Two valve leads swing in loops behind a robot's forearm and must leave its plastic cover at a fixed place and angle, or they rub on it.

Origin: the elbow axis at the cover's seat; x along the forearm, z out of the cover. The leads pass side by side, 8 mm apart, with their midpoint at (−5, −22.5, 23.5), in the direction (−0.5, 0.55, 0.67). Each is Ø4.4 mm; one has a Ø2 air tube beside it. The cover there is the rounded end of a limb 78 mm wide whose crown is 23 mm above the seat. Its exact surface comes as CAD data, and it must not be drilled.

The leads have plugs, so they must go in from the side. Loads are only the loops' pull. Just one is needed, for a single cell.

One piece with a foot that fits a doubly curved cover is work for a printer: the cover's surface is simply cut out of the block. Sintered PA12 is tough enough for lips that have to spring, and needs no supports in the eyes.

The block is 17 mm wide and 8 mm thick along the leads. Its eyes are Ø6.6 for the lead with its air tube (4.4 + 2 + 0.2) and Ø4.6 for the other. At 8 mm pitch that leaves 2.4 mm between them and 1.7 mm outside.

Each eye opens away from the cover through a 3.1 mm slit. A Ø4.4 lead has to be squeezed through it, so it goes in by hand without removing the plug and doesn't fall out. The Ø2 air tube is not held in this way: the slit is 1.1 mm wider than the tube, which by itself could slip out past its lead. So once both are in their eye, the tube is taped to the lead close to the guide, on both sides, and the lead keeps it in. The foot is bonded, which spares the cover any holes and spreads the pull over the whole fitted face.

The part in build123d (millimetres):

```python
"""Lead guide. The leads snap into its two eyes; its bonded foot takes the cover's shape."""

import math
from build123d import *

FORE_LENGTH = 225  # J3 to J4
WRIST_OFFSET = 117.5  # J1 to J5, along J4
ELBOW_D = 78
WRIST_D = 67
SEAM = 1  # gap between two links
J3_SEAM = 46.5
J4_SEAM = 71
FORE_SEAT = 8.5
FORE_CROWN = 23
FORE_BELLY = (-42, -37)
FORE_ENDS = (28, 25)
ARMPIT_R = 10


def frame(origin, z, x):
    return Plane(origin, x, z).location


LEAD_D = 4.4
AIR_TUBE_D = 2
CLIP_W = 8
LEAD_EYES = (LEAD_D + AIR_TUBE_D + 0.2, LEAD_D + 0.2)  # for the lead with the air tube, and for the other
LEAD_SLIT = 0.7 * LEAD_D  # through which a lead is pushed into its eye; the air tube would slip out, and is taped to its lead on both sides of the guide
GUIDE_AT, GUIDE_WAY, GUIDE_PITCH = (-5, -22.5, 23.5), (-0.5, 0.55, 0.67), 8  # where the leads leave the forearm's cover


def limb(rows):
    """A smooth tube with bends, symmetric about the XZ plane. A row is an elliptical section: its (x, z) on the inside and on the
    outside of the bends, and its width; the rows between the ends are mitres, with the inner and the outer radius of their bend."""
    rows = [(Vector(a[0], 0, a[1]), Vector(b[0], 0, b[1]), *rest) for a, b, *rest in rows]
    arc = [1, math.sqrt(0.5), 1]

    def bend_end(mitre, neighbour):
        inner, outer, width, inner_r, outer_r = mitre
        a, b = neighbour[0] - inner, neighbour[1] - outer
        return inner + a.normalized() * inner_r, outer + b.normalized() * outer_r, width + (neighbour[2] - width) * (inner_r + outer_r) / (a.length + b.length)

    def quarter(row, k):
        middle, u, v = (row[0] + row[1]) / 2, (row[1] - row[0]) / 2, Vector(0, row[2] / 2, 0)
        a, b = (u, v, -u, -v, u)[k : k + 2]
        return [middle + a, middle + a + b, middle + b]

    spans, last = [], rows[0]
    for before, mitre, after in zip(rows, rows[1:], rows[2:]):
        spans += [[last, bend_end(mitre, before)], [bend_end(mitre, before), mitre, bend_end(mitre, after)]]
        last = spans[-1][-1]
    spans.append([last, rows[-1]])
    skin = [Face.make_bezier_surface([quarter(row, k) for row in span], [[a * b for a in arc] for b in (arc if len(span) == 3 else (1, 1))]) for span in spans for k in range(4)]
    ends = [Face(Wire([Edge.make_bezier(*quarter(row, k), weights=arc) for k in range(4)])) for row in (rows[0], rows[-1])]
    return Solid(Shell(skin + ends))


def link_body(length, barrels, seams, belly, crown, ends, wall=0):
    """An arm along x with a barrel down from each end."""
    a, b = (d / 2 - wall for d in barrels)
    return limb([
        ((a, seams[0]), (-a, seams[0]), 2 * a),
        ((a, belly[0] + wall), (-a, crown - wall), 2 * a, ARMPIT_R + wall, ends[0] - wall),
        ((length - b, belly[1] + wall), (length + b, crown - wall), 2 * b, ARMPIT_R + wall, ends[1] - wall),
        ((length - b, seams[1]), (length + b, seams[1]), 2 * b),
    ])


def fore_body(wall=0, stock=0):
    seams = (-J3_SEAM - FORE_SEAT + SEAM / 2 - stock, J4_SEAM - WRIST_OFFSET - FORE_SEAT + SEAM / 2 - stock)
    return link_body(FORE_LENGTH, (ELBOW_D, WRIST_D), seams, FORE_BELLY, FORE_CROWN, FORE_ENDS, wall)


GUIDE = frame(GUIDE_AT, GUIDE_WAY, Vector(0, -0.45, 0.9).cross(Vector(GUIDE_WAY)))  # its y points away from the cover

with BuildPart() as guide:
    with BuildSketch(Plane(GUIDE)):
        with Locations((0.5, -6)):
            RectangleRounded(GUIDE_PITCH + 9, 19, 3)
        for side, d in zip((1, -1), LEAD_EYES):
            with Locations((side * GUIDE_PITCH / 2, 0)):
                Circle(d / 2, mode=Mode.SUBTRACT)
                Rectangle(LEAD_SLIT, d, align=(Align.CENTER, Align.MIN), mode=Mode.SUBTRACT)
    extrude(amount=CLIP_W / 2, both=True)
    add(fore_body(), mode=Mode.SUBTRACT)

result = guide.part
```
